A detector's amplifier board lies in a bay milled into an aluminium body. The bay needs a cover that keeps out stray light and electrical noise.

Datum: centre of the bay's mouth; x across, y rearward.
- The mouth is 42 x 76 mm, in a flat face that is 50 mm wide and ends at y = 46.
- M3 threads in that face at x = ±18, y = -43 and 42.
- The board's socket faces upward at x = 0, y = 25. Its cable leaves straight up. The plug, 15.8 x 4.1 mm, must pass without being taken apart, through a rubber membrane grommet that sits in a 22 mm hole.
- A beam crosses the face in front, up to y = -68.
- The cover comes off only for service.
- 100 a year.

A flat plate does the job, so it is laser cut from 1.5 mm steel sheet and powder coated black; nothing needs bending. Steel conducts, so with the aluminium body it can close the screen round the board. Both faces are coated, though, so only the screws can join them electrically. On the powder, which insulates, their heads would make no sure contact. So a 7 mm spot round each screw hole is masked on the plate's upper face before it is coated, and the 5.7 mm heads bear on bare steel, even where the holes' play sets them 0.2 mm aside. A trace of grease over the whole spot, also where it shows round the head, keeps that steel from rusting. The body's designer is asked to keep its four M3 threads free of anodising, by plugging them in the bath or cutting them after it. The contact is then to be tested.

The plate is 50 mm wide, flush with the body, and runs from y = -48 to 46. It laps the mouth by 4 mm at the sides, 10 mm in front and 8 mm behind, so light has no straight way in at the edge. Its front stays 20 mm clear of the beam.

Four 3.4 mm holes meet the threads. The 22 mm grommet hole lies directly over the socket, so the cable rises without a bend and the plug can be drawn up through the membrane. The corners are rounded to 2 mm.

The part in CadQuery (millimetres):

```python
"""Bay lid. The centre of the bay's mouth, the brief's datum, lies at (0, 116, 18) here; z is up."""

import cadquery as cq

CLEARANCE = {2: 2.4, 2.5: 2.9, 3: 3.4, 4: 4.5, 5: 5.5}
SHEET = 1.5
GROMMET_HOLE = 22
HOUSING_HALF, HOUSING_END, HOUSING_Z = 25, 162, (-17, 18)
BAY_Y = (78, 154)
BAY_LID_FIX = [(x, y) for x in (-18, 18) for y in (BAY_Y[0] - 5, BAY_Y[1] + 4)]  # ISO7380 M3x6
BAY_GROMMET = (0, sum(BAY_Y) / 2 + 25)

LID_Y = (BAY_Y[0] - 10, HOUSING_END)

lid = (
    cq.Workplane("XY", origin=(0, 0, HOUSING_Z[1]))
    .center(0, sum(LID_Y) / 2)
    .rect(2 * HOUSING_HALF, LID_Y[1] - LID_Y[0])
    .extrude(SHEET)
    .edges("|Z")
    .fillet(2)
)

# on the upper face a 7 mm spot round each is masked from the coat, so that the heads touch bare steel
lid = (
    lid.faces(">Z")
    .workplane(origin=(0, 0, HOUSING_Z[1] + SHEET))
    .pushPoints(BAY_LID_FIX)
    .hole(CLEARANCE[3])
)

lid = (
    lid.faces(">Z")
    .workplane(origin=(0, 0, HOUSING_Z[1] + SHEET))
    .pushPoints([BAY_GROMMET])
    .hole(GROMMET_HOLE)
)

result = lid
```
